Two identical wedges hold a drilling head's saddle to the dovetail under its arm: one clamps, the other guides with a running fit.

Datum: the rear wall of the saddle's slot (distances forward), the dovetail's foot (heights) and the lifting axis (lengthwise), in mm.

- Dovetail: from its foot, 32 forward, it rises at 45° toward the wall for 22.
- Slot: floor at -17 with R5 roots; one end is 72 from the axis. Floor and wall are open for 14 each side of the axis, where the plunger passes.
- Clamping place: a 24 plunger, 8 forward, lifts with 22 kN and drops 3 on release. Its nose slopes 6° lengthwise, falling toward that end; its middle is at -8.5 when clamped.
- Setting screw, from that end: 14 forward, height -4. Its 12 x 5.9 collar, 53 from the axis, shifts the wedge 6 each way; the neck is 7.5.
- Guiding place: an M10 screw, 8 forward, presses from below.

Chips and coolant are about. 240 a year.

Pushed up between a 45° dovetail and a straight wall, a wedge pulls the saddle down and back against its ways at once. I mill it from a block of ductile iron, which slides well on the steel way, 124 mm long, 32 wide and 31 high.

The 22 kN lift becomes 22/cos 45° = 31 kN on the sloping face. Over 28 x 124 mm that is 9 N/mm².

The ramp underneath has the plunger's 6° slope. It is 38 mm long, enough for the 24 mm nose and 6 mm of shift each way. The setting screw's collar sits in a pocket 16.5 mm deep, which in mid-setting still clears it by 0.5 mm when the wedge has dropped. Shifted the full 6 mm toward the screw, the wedge sits 6 x tan 6° = 0.6 mm lower and comes to rest on the collar 0.1 mm before the end of its drop, which does no harm.

For the guiding place, a 10.5 mm seat is sunk 5 mm into the underside. That is deeper than the ramp there, so the M10 screw meets a flat floor and one part serves both places.

A 2 mm chamfer on the heel keeps the dropped wedge off the slot's rounded root.

The model, in build123d:

```python
"""Clamp gib."""

import math
from functools import cache
from build123d import *

def toward(start, length, angle):
    """The point that lies so far from start, at that angle."""
    return (start[0] + length * math.cos(math.radians(angle)), start[1] + length * math.sin(math.radians(angle)))


WAY_OUT = 124
DOVETAIL = [(6, -WAY_OUT), (28, -102)]
HEAD_CLAMP_AT = (100, 30, -290)
GIB_L = 124
GIB_Z = -135
GIB_BACK = 38
GIB_SEAT = (10.5, 5)
GIB_RAMP = 6
GIB_RAMP_L = 38
GIB_RAMP_DEEP = 2.5
GIB_SCREW = (150, 24, -128)
GIB_COLLAR = (12, 6)
GIB_POCKET = 16.5
CUT = Mode.SUBTRACT
WAYS = {"+X": (1, 0, 0), "-X": (-1, 0, 0), "+Y": (0, 1, 0), "-Y": (0, -1, 0), "+Z": (0, 0, 1), "-Z": (0, 0, -1)}


@cache
def across(axis, at):
    """The sketch plane square to an axis. Its coordinates are y, z for X; x, z for Y; x, y for Z."""
    return {"X": Plane.YZ.offset(at), "Y": Plane.XZ.offset(-at), "Z": Plane.XY.offset(at)}[axis]


def moved(spots, by):
    return [(u + by[0], v + by[1]) for u, v in spots]


def outline(corners):
    """A polygon; a corner's third number is its radius."""
    with BuildSketch() as sketch:
        points = [c[:2] for c in corners]
        clockwise = sum((b[0] - a[0]) * (b[1] + a[1]) for a, b in zip(points, points[1:] + points[:1])) > 0
        Polygon(*(points[::-1] if clockwise else points), align=None)
        for radius in sorted({c[2] for c in corners if len(c) > 2 and c[2]}):
            fillet([at for at in sketch.vertices() if any(c[2:] == (radius,) and math.dist(c[:2], (at.X, at.Y)) < 0.001 for c in corners)], radius)
    return sketch.sketch


def prism(section, axis, start, end, mode=Mode.ADD, at=((0, 0),)):
    """Extrudes an outline or a sketch along an axis, at each of the places."""
    sketch = outline(section) if isinstance(section, list) else section
    extrude([face for spot in at for face in (across(axis, start) * Pos(*spot) * sketch).faces()], end - start, dir=WAYS["+" + axis], mode=mode)


@cache
def disc(d):
    with BuildSketch() as sketch:
        Circle(d / 2)
    return sketch.face()


def boss(d, axis, start, end, at=((0, 0),), mode=Mode.ADD):
    prism(disc(d), axis, start, end, mode, at)


def holes(d, axis, start, end, at=((0, 0),)):
    boss(d, axis, start, end, at, CUT)


def ramp(z, beyond):
    """A strip along the gib's ramp, whose middle is at z."""
    ends = [toward((0, z), side * GIB_RAMP_L / 2, -GIB_RAMP) for side in (-1, 1)]
    return [*ends, *(toward(end, beyond, 90 - GIB_RAMP) for end in ends[::-1])]


@cache
def make_gib():
    """A wedge between the dovetail and the slot's rear wall. The clamp pushes one up, which draws the saddle down and against both ways;
    a screw sets the other to a running fit. The origin is on the lifting axis, at the wedge's underside; x points to the setting screw's end
    and y to the wall, which is at y = 8. The dovetail's foot is at z = 11 when clamped."""
    (foot_y, foot_z), (crest_y, crest_z) = moved(DOVETAIL, (-HEAD_CLAMP_AT[1], -GIB_Z))
    back = GIB_BACK - HEAD_CLAMP_AT[1]
    with BuildPart() as gib:
        prism([(foot_y, 0), (back - 2, 0), (back, 2), (back, crest_z - 2), (crest_y - 2, crest_z - 2), (foot_y, foot_z)], "X", -GIB_L / 2, GIB_L / 2)
        prism(ramp(GIB_RAMP_DEEP, -6), "Y", foot_y, back, CUT)
        holes(GIB_SEAT[0], "Z", 0, GIB_SEAT[1])
        for pocket in gib_pockets():
            prism(pocket, "Z", 0, GIB_POCKET, CUT)
    return gib.part


def gib_pockets():
    """For the setting screw's collar and its neck."""
    x, y = GIB_SCREW[0] + GIB_COLLAR[1] / 2 - HEAD_CLAMP_AT[0], GIB_SCREW[1] - HEAD_CLAMP_AT[1]
    with BuildSketch(mode=Mode.PRIVATE) as collar:
        with Locations((x, y)):
            SlotCenterToCenter(*GIB_COLLAR, rotation=90)
    with BuildSketch(mode=Mode.PRIVATE) as neck:
        with Locations((x + 10, y)):
            SlotCenterToCenter(16, 8)
    return [collar.sketch, neck.sketch]


result = make_gib()
```
